Each battery of a small survey boat stands upright in a hull, and this part holds it there. The pack is 88 x 44 x 200 mm, weighs 1.75 kg, may be 2 mm over size and swells by a tenth with age; 8 mm soft foam lines both broad sides, and a 20 x 1 mm lifting strap runs beneath and up both broad sides, between pack and foam. The holder hangs in a round neck of 132 mm bore, on a ledge that leaves 112 mm open. Two screws of 3.5 mm enter the ledge at 61 mm radius, on the line across the pack's broad sides. The screw cap closes 30 mm above the ledge and needs 12 mm of foam over the pack. About 250 mm is free below the ledge. Two battery leads must pass down into the hull. Damp air and hard knocks are normal; forty are needed a year.

The pack's top must stay 12 mm under the cap, so its foot stands 182 mm below the ledge. The pocket is 92 x 56 mm: 4 mm over the pack's width, and across its thickness a swollen 50.6 mm pack still leaves 2.7 mm for each squeezed foam, and 1.7 mm where the strap lies against it.

Walls of 2.5 mm bring the outside to 97 x 61 mm. With rounded corners it reaches 54.9 mm from the middle and passes the 56 mm radius of the opening.

A deep, thin pocket under a round flange would need a costly moulding tool, so forty a year are sintered in PA12. The 3 mm flange is 131 mm across and rests on the ledge. It has two 3.9 mm screw holes and two 20 mm openings for the leads.

The 4 mm floor has a groove 24 mm wide and 1.5 mm deep, so the pack does not stand on its strap. An 8 mm hole drains it, and a 1 mm chamfer leads the pack in.

CAD program (CadQuery, mm):

```python
"""Battery well. Hangs from the neck's ledge, at z = 0."""

import cadquery as cq

BIG_LID = (170, 34, 154, 46, 132)
PACK, PACK_GAP, WELL_WALL, WELL_LEDGE, WELL_SCREW_R = (88, 44, 200), 12, 2.5, 16, 61
WELL, WELL_FLOOR, WELL_LEAD_Y = (92, 56, PACK[2] - (BIG_LID[3] - WELL_LEDGE) + PACK_GAP), 4, 43  # takes a pack that is 2 over size and has swollen by a tenth
PACK_STRAP = (20, 1, 10)


def pad(length, width, radius, depth, z=0):
    """A block with round upright corners, from z down by depth."""
    return cq.Workplane("XY", origin=(0, 0, z)).rect(length, width).extrude(-depth).edges("|Z").fillet(radius)


long, wide, deep = WELL
well = (
    cq.Workplane("XY")
    .circle(BIG_LID[4] / 2 - 0.5)
    .extrude(3)
    .union(pad(long + 2 * WELL_WALL, wide + 2 * WELL_WALL, 4 + WELL_WALL, deep + WELL_FLOOR))
    .cut(pad(long, wide, 4, deep + 3, 3))
)
# the mouth of the well
well = (
    well.faces(">Z")
    .edges(cq.selectors.BoxSelector((-long / 2 - 1, -wide / 2 - 1, 2), (long / 2 + 1, wide / 2 + 1, 4), boundingbox=True))
    .chamfer(1)
)
well = (
    well.cut(pad(PACK_STRAP[0] + 4, wide - 4, 2, PACK_STRAP[1] + 0.5, -deep))  # the strap's way under the pack
    .copyWorkplane(cq.Workplane("XY", origin=(0, 0, -deep)))
    .circle(8 / 2)
    .cutBlind(-WELL_FLOOR)  # drain
    .copyWorkplane(cq.Workplane("XY"))
    .pushPoints([(0, k * WELL_SCREW_R) for k in (-1, 1)])
    .circle(3.9 / 2)
    .cutBlind(3)
    .copyWorkplane(cq.Workplane("XY"))
    .pushPoints([(0, k * WELL_LEAD_Y) for k in (-1, 1)])
    .circle(20 / 2)
    .cutBlind(3)  # for the leads
)

result = well
```
